Customers bolt their grippers to this piece, up to 3 kg, so its lower face follows ISO 9409-1-31.5-4-M5: four M5 on a 31.5 mm circle, a 20 H7 recess and a 5 mm pin hole.

Measure down from the underside of a bearing's inner ring, 25 mm in bore and 33 mm outside. The gripper's face lies at 15 mm. A 25 mm spindle end stands out 2.5 mm, with an M6 thread and two 4 mm pins, 17 mm apart, 4.5 mm long. Around it the platform, which travels but doesn't turn, has a 46 mm hole and ends at 3 mm. The flange must clamp the ring against the spindle's shoulder and turn free of the platform.

Peak torque is 36 N m. For setting the axis, a 4 mm gauge pin must pass through at radius 30. Stay within 80 mm across. We build 300 a year.

I turn it from 7075, because it moves with the platform and its threads see many gripper changes.

A 31 mm rim bears on the inner ring only. The neck behind it is 34 mm, 6 mm clear of the platform's hole all round. A 25.04 mm recess centres the flange on the spindle. Its floor stays 0.5 mm off the spindle's end, so the screw's pull goes through the ring.

The plate is 70 mm across and 8 mm thick, wide enough for the gauge pin's hole. Holes for M5 with 6.5 mm of thread go almost 10 mm deep with the drill's point, so a 54 mm step makes the middle 11 mm thick. It passes 1 mm under the platform.

The M6 button head is sunk 0.2 mm below the floor of the 20 mm recess, clear of the gripper's spigot. The two pins carry the torque.

The part in build123d (millimetres):

```python
"""Tool flange. ISO 9409-1-31.5-4-M5.

z points up; the underside of the bearing's inner ring is at z = -13, and the gripper's face at z = -28.
"""

import math
from build123d import *

LEAD_IN, PRESS = 0.5, 0.02  # chamfer on the mouth of the gripper's recess; how much wider the drive pins' holes are than the pins
SPINDLE_BEARING = (25, 52, 20.6)
BEARING_FLOOR = -13
RING_SHOULDER = 31
SPINDLE_END = -15.5
DRIVE_PIN = 4
DRIVE_PIN_R = 8.5
DRIVE_PIN_HOLE = 5
FLANGE_D, FLANGE_FACE, FLANGE_T, FLANGE_STEP_D, FLANGE_STEP = 70, -28, 8, 54, -17
TOOL_CIRCLE, TOOL_RECESS, TOOL_RECESS_DEPTH, TOOL_PIN = 31.5, 20, 4.5, 5  # ISO 9409-1-31.5-4-M5
FLANGE_SINK, FLANGE_SINK_D, TOOL_THREAD, TOOL_PIN_DEPTH = 8, 11, 6.5, 6.5
TOOL_GAUGE_D = 4
TOOL_GAUGE_R = 30
PITCH = {2.5: 0.45, 3: 0.5, 4: 0.7, 5: 0.8, 6: 1, 8: 1.25, 10: 1.5, 12: 1.75}
CLEAR = {3: 3.4, 4: 4.5, 5: 5.5, 6: 6.6, 8: 9, 10: 11}  # ISO 273, medium
DOWN = (Align.CENTER, Align.CENTER, Align.MAX)


def tan(degrees):
    return math.tan(math.radians(degrees))


def polar(radius, degrees):
    return radius * math.cos(math.radians(degrees)), radius * math.sin(math.radians(degrees))


def outline(points, plane=Plane.XZ):
    """A closed polygon; on XZ it is the half section (r, z) of a turned piece."""
    with BuildSketch(plane) as sketch:
        with BuildLine():
            Polyline(*points, close=True)
        make_face()
    return sketch.sketch


def drill_depth(d, thread):
    return thread + 2.5 * PITCH[d]


def drilled(d, depth):
    """A blind hole down from z = 0, with the drill's point."""
    with BuildPart() as hole:
        revolve(outline([(0, 1), (d / 2, 1), (d / 2, -depth), (0, -depth - d / 2 * tan(31))]), Axis.Z)
    return hole.part


def tapped(d, thread):
    """A blind tapped hole down from z = 0."""
    with BuildPart() as hole:
        add(drilled(round(d - PITCH[d] + 0.01, 1), drill_depth(d, thread)))
        with Locations((0, 0, 1)):
            Cylinder(d / 2, thread + 1, align=DOWN)
    return hole.part


def corners(pcd):
    return [polar(pcd / 2, a) for a in (45, 135, 225, 315)]


FLANGE_GAUGE = Pos(0, TOOL_GAUGE_R, FLANGE_FACE) * Rot(180, 0, 0)
FLANGE_RECESS = SPINDLE_END - 0.5


def flange_section():
    return [(TOOL_RECESS / 2, FLANGE_FACE + TOOL_RECESS_DEPTH), (TOOL_RECESS / 2, FLANGE_FACE + LEAD_IN), (TOOL_RECESS / 2 + LEAD_IN, FLANGE_FACE), (FLANGE_D / 2 - 1, FLANGE_FACE), (FLANGE_D / 2, FLANGE_FACE + 1), (FLANGE_D / 2, FLANGE_FACE + FLANGE_T - 1),
            (FLANGE_D / 2 - 1, FLANGE_FACE + FLANGE_T), (FLANGE_STEP_D / 2, FLANGE_FACE + FLANGE_T), (FLANGE_STEP_D / 2, FLANGE_STEP), (RING_SHOULDER / 2 + 1.5, FLANGE_STEP),
            (RING_SHOULDER / 2 + 1.5, BEARING_FLOOR - 1.5), (RING_SHOULDER / 2, BEARING_FLOOR), (SPINDLE_BEARING[0] / 2 + 0.32, BEARING_FLOOR), (SPINDLE_BEARING[0] / 2 + 0.02, BEARING_FLOOR - 0.3),
            (SPINDLE_BEARING[0] / 2 + 0.02, FLANGE_RECESS)]


with BuildPart() as flange:
    revolve(outline([(0, FLANGE_FACE + TOOL_RECESS_DEPTH), *flange_section(), (0, FLANGE_RECESS)]), Axis.Z)
    with Locations(Pos(0, 0, FLANGE_FACE) * Rot(180, 0, 0)):
        CounterBoreHole(CLEAR[6] / 2, FLANGE_SINK_D / 2, FLANGE_SINK)
        with Locations(*corners(TOOL_CIRCLE)):
            add(tapped(5, TOOL_THREAD), mode=Mode.SUBTRACT)
        with Locations((0, TOOL_CIRCLE / 2)):
            add(drilled(TOOL_PIN, TOOL_PIN_DEPTH), mode=Mode.SUBTRACT)
    with Locations((0, 0, FLANGE_RECESS)):
        with PolarLocations(DRIVE_PIN_R, 2):
            add(drilled(DRIVE_PIN + PRESS, DRIVE_PIN_HOLE), mode=Mode.SUBTRACT)
    with Locations(FLANGE_GAUGE):
        Hole(TOOL_GAUGE_D / 2)

result = flange.part
```
